Height is scarce where this reduction gear sits, low in a micro servo's train. It turns freely on a fixed 0.8 mm steel pin. All heights start at the gear floor.

An acetal pinion drives it: 9 teeth, module 0.2, shift +0.35, 4.1 mm away, from 0.15 to 1.05; ratio 32 : 9. It drives an acetal wheel: 33 teeth, module 0.2, shift -0.35, 4.2 mm away on the other side, from 1.05 to 2.30; ratio 33 : 9. That wheel and the driving gear's own wheel both reach over this gear from 1.05 up. The pressure angle is 25 degrees.

It rests on a collar of 1.4 mm diameter at 0.11. Around the collar the floor has a groove out to 3.6 mm diameter, 0.3 mm deep. The next gear on the pin rests on top of this one, its underside at 2.55.

Stall brings 4 mN m and about 4 N on the output teeth. The case is 7.1 mm wide inside. Yearly quantity: 500,000.

Between the floor and the wheels overhead there is about 1 mm, so the wheel is only 0.65 mm thick. It starts at 0.15 and ends 0.25 mm under its neighbours. The force on it is small, 4 / 3.2 = 1.3 N, so a thin wheel is enough.

PA6 suits the two acetal partners and moulds cleanly in this section. Wheel and pinion come from one shot.

A gate well of the usual half millimetre would nearly pierce the wheel. This one is 0.2 mm deep and lies over the floor's groove, which has room for the rest of the gate stub.

The nine-tooth pinion runs past the driven wheel at both ends. It finishes in a smooth hub, 1.42 mm across and 0.1 mm high, for the next gear to turn on. The total height of 2.36 mm leaves 0.04 mm of play at each end. The bore is 0.83 mm, with 0.31 mm of rim under the pinion's teeth.

The model, in CadQuery:

```python
"""Second gear. Z = 0 is the underside of its wheel, 0.15 above the gear floor.

FLOOR_Z and the levels are counted from the case's seam, 1.15 above that floor.
"""

import math
import cadquery as cq

PILOT_PLAY = 0.02  # off the hub's radius, which keeps it inside the tooth roots
CLEAR = 0.1  # between faces that must not bear on each other
FINE_LEAD_IN = 0.05
FLOOR_Z = -1.15
WORKING_DEPTH, TIP_CLEARANCE, ROOT_ROUND, BACKLASH = 1.9, 0.15, 0.45, 0.05  # in modules


class GearPair:
    def __init__(self, module, pinion, wheel, shift, addendum, backlash=BACKLASH, tip_clearance=TIP_CLEARANCE):
        self.module = module
        self.pinion = pinion
        self.wheel = wheel
        self.shift = shift
        self.addendum = addendum
        self.backlash = backlash
        self.tip_clearance = tip_clearance


MESH_1 = GearPair(0.2, 8, 27, 0.3, 0.9, backlash=0.2, tip_clearance=0.25)
MESH_2 = GearPair(0.2, 9, 32, 0.35, 0.85)
MESH_3 = GearPair(0.2, 9, 33, 0.35, 0.85)
MESH_4 = GearPair(0.3, 9, 19, 0.3, 0.95)
MESH_5 = GearPair(0.35, 7, 17, 0.25, 0.95)
PRESSURE_ANGLE = 25
SECOND_FACE = 0.65
FAST_FACE = 1.25
BORE_PLAY = 0.03
WHEEL_GAP, FLOOR_GAP, END_PLAY, HUB_H = 0.25, 0.15, 0.04, 0.1
LEVEL_1 = FLOOR_Z + FLOOR_GAP  # undersides of the lowest three levels of wheels
LEVEL_2 = LEVEL_1 + SECOND_FACE + WHEEL_GAP
LEVEL_3 = LEVEL_2 + FAST_FACE + WHEEL_GAP
GATE_WELL_D, GATE_WELL_DEPTH, SHALLOW_WELL_DEPTH = 0.9, 0.5, 0.2
PIN_D = 0.8
COLLAR_D, FLOOR_COLLAR_D = 1.8, 1.4
THRUST_PAD_R = 1.1
THRUST_PAD_W = 0.7


def centres(mesh):
    return mesh.module * (mesh.pinion + mesh.wheel) / 2


def wheel_tip_r(mesh):
    return mesh.module * (mesh.wheel / 2 - mesh.shift + WORKING_DEPTH - mesh.addendum)


def pinion_root_r(mesh):
    return centres(mesh) - wheel_tip_r(mesh) - mesh.module * mesh.tip_clearance


def gate_well(mesh):
    """X and depth of the gate's well in the flat face of that mesh's wheel; it lies just outside the thrust face."""
    thrust_r = {
        MESH_1: COLLAR_D / 2,
        MESH_2: FLOOR_COLLAR_D / 2,
        MESH_3: THRUST_PAD_R + THRUST_PAD_W,
        MESH_4: pinion_root_r(MESH_3),
        MESH_5: pinion_root_r(MESH_4),
    }[mesh]
    return -(thrust_r + CLEAR + GATE_WELL_D / 2), SHALLOW_WELL_DEPTH if mesh == MESH_2 else GATE_WELL_DEPTH


def polar(r, angle):
    return r * math.cos(angle), r * math.sin(angle)


def gear_outline(mesh, teeth, shift, addendum, thinning, phase):
    """Involute teeth with round roots; the first stands phase pitches from +X."""
    module, alpha, pitch = mesh.module, math.radians(PRESSURE_ANGLE), math.tau / teeth
    r_pitch = module * teeth / 2
    r_base, r_tip = r_pitch * math.cos(alpha), r_pitch + module * (shift + addendum)
    r_root = r_tip - module * (WORKING_DEPTH + mesh.tip_clearance)
    half_at_base = (math.pi / 2 + 2 * shift * math.tan(alpha) - thinning) / teeth + math.tan(alpha) - alpha
    r_foot = r_root + ROOT_ROUND * module
    first, last = (math.sqrt(max(r / r_base, 1) ** 2 - 1) for r in (r_foot, r_tip))
    rolls = [first + (last - first) * k / 4 for k in range(5)]
    flank = [(r_base * math.hypot(1, roll), half_at_base - roll + math.atan(roll)) for roll in rolls]
    if r_foot < r_base:
        flank[0] = (r_foot, half_at_base)
    outline = cq.Workplane("XY").moveTo(*polar(flank[0][0], phase * pitch - flank[0][1]))
    for k in range(teeth):
        middle = (k + phase) * pitch
        rising = [polar(r, middle - half) for r, half in flank]
        falling = [polar(r, middle + half) for r, half in reversed(flank)]
        outline = (
            outline.spline(rising[1:], includeCurrent=True)
            .threePointArc(polar(r_tip, middle), falling[0])
            .spline(falling[1:], includeCurrent=True)
            .threePointArc(polar(r_root, middle + pitch / 2), polar(flank[0][0], middle + pitch - flank[0][1]))
        )
    return outline.close()


def pinion_outline(mesh):
    """A tooth points along +X."""
    return gear_outline(mesh, mesh.pinion, mesh.shift, mesh.addendum, BACKLASH / 2, 0)


def wheel_outline(mesh):
    """A gap points along +X."""
    return gear_outline(mesh, mesh.wheel, -mesh.shift, WORKING_DEPTH - mesh.addendum, mesh.backlash - BACKLASH / 2, 0.5)


driven = MESH_2
driving = MESH_3
face = SECOND_FACE
height = LEVEL_3 - END_PLAY - LEVEL_1
bore_d = PIN_D + BORE_PLAY
hub = HUB_H

wheel = wheel_outline(driven).extrude(face)
pinion = pinion_outline(driving).extrude(height - face - hub).translate((0, 0, face))
pilot = cq.Workplane("XY", origin=(0, 0, height - hub)).circle(pinion_root_r(driving) - PILOT_PLAY).extrude(hub)

well_x, well_depth = gate_well(driven)
well = cq.Workplane("XY").center(well_x, 0).circle(GATE_WELL_D / 2).extrude(well_depth)

result = (
    wheel.union(pinion)
    .union(pilot)
    .cut(cq.Workplane("XY").circle(bore_d / 2).extrude(height))
    .faces("<Z or >Z")
    .edges("%CIRCLE")
    .filter(lambda e: abs(2 * e.radius() - bore_d) < 1e-3)
    .chamfer(FINE_LEAD_IN)
    .cut(well)
)
```
